A tilting cradle pivots on a short shaft at each end. Distances run outward from the cradle's end face. The cradle is aluminium, 16 mm high, with a 10 mm bore 18 deep. A 6800 ball bearing (10 x 19 x 5, inner ring 12.9 across) lies from 1 to 6 mm in a fixed hanger, which has a 16 mm hole on to 13 mm. At the rear a belt pulley with a 10 mm bore sits from 14 to 35 mm, held by an M4 set screw at 17.5 mm. Peak torque is 1.5 N m and the belt pulls 130 N at 28 mm. At the front there is room to 40 mm. Need: 60 a year.

The belt pull bends the shaft most at the bearing: 130 N x 24.5 mm = 3.2 N m, which is 32 MPa in a 10 mm section. C45 takes that easily, and it resists the set screw better than a softer steel. It is turned from bar and blackened.

- The inner end is 16 mm long and 10.04 mm across, a press fit in the cradle's bore. It has a taper to start it, and 2 mm of bore stays free behind it.
- A collar 12.5 mm across and 1 mm thick stops on the cradle's face and sets the bearing's place. It is smaller than the 12.9 mm inner ring, so it cannot rub on the outer one.
- The outer end is 10 mm across and reaches 35 mm, level with the pulley. A flat 0.5 mm deep from 12 mm outward takes the set screw.

The front end needs no flat, but it has room for the same shaft, so one part serves both.

The model, in FreeCAD:

```python
"""Stub shaft."""

import FreeCAD as App
import Part
from FreeCAD import Vector

BEARING = {"6900": (10, 13.8, 22, 6), "6800": (10, 12.9, 19, 5), "698": (8, 11.5, 19, 6), "7000": (10, 15.6, 26, 8)}  # bore, inner ring, outside, width
FLAT = 0.5
STUB_IN = 16
STUB_OUT = 35


def block(x0, x1, y0, y1, z0, z1):
    return Part.makeBox(x1 - x0, y1 - y0, z1 - z0, Vector(x0, y0, z0))


def spin(*profile):
    """A turned shape about z, from its points (diameter, z)."""
    pieces = []
    for (d0, z0), (d1, z1) in zip(profile, profile[1:]):
        if z0 == z1:  # a shoulder
            continue
        if d0 == d1:
            pieces.append(Part.makeCylinder(d0 / 2, z1 - z0, Vector(0, 0, z0)))
        else:
            pieces.append(Part.makeCone(d0 / 2, d1 / 2, z1 - z0, Vector(0, 0, z0)))
    return pieces[0].multiFuse(pieces[1:])


d = BEARING["6800"][0]
# pressed into the cradle
stub = spin((d - 1, -STUB_IN), (d + 0.04, 0.5 - STUB_IN), (d + 0.04, 0), (12.5, 0), (12.5, 1), (d, 1), (d, STUB_OUT - 0.5), (d - 1, STUB_OUT))
stub = stub.cut(block(d / 2 - FLAT, d, -d, d, 12, STUB_OUT))

result = stub
Part.show(result)
```
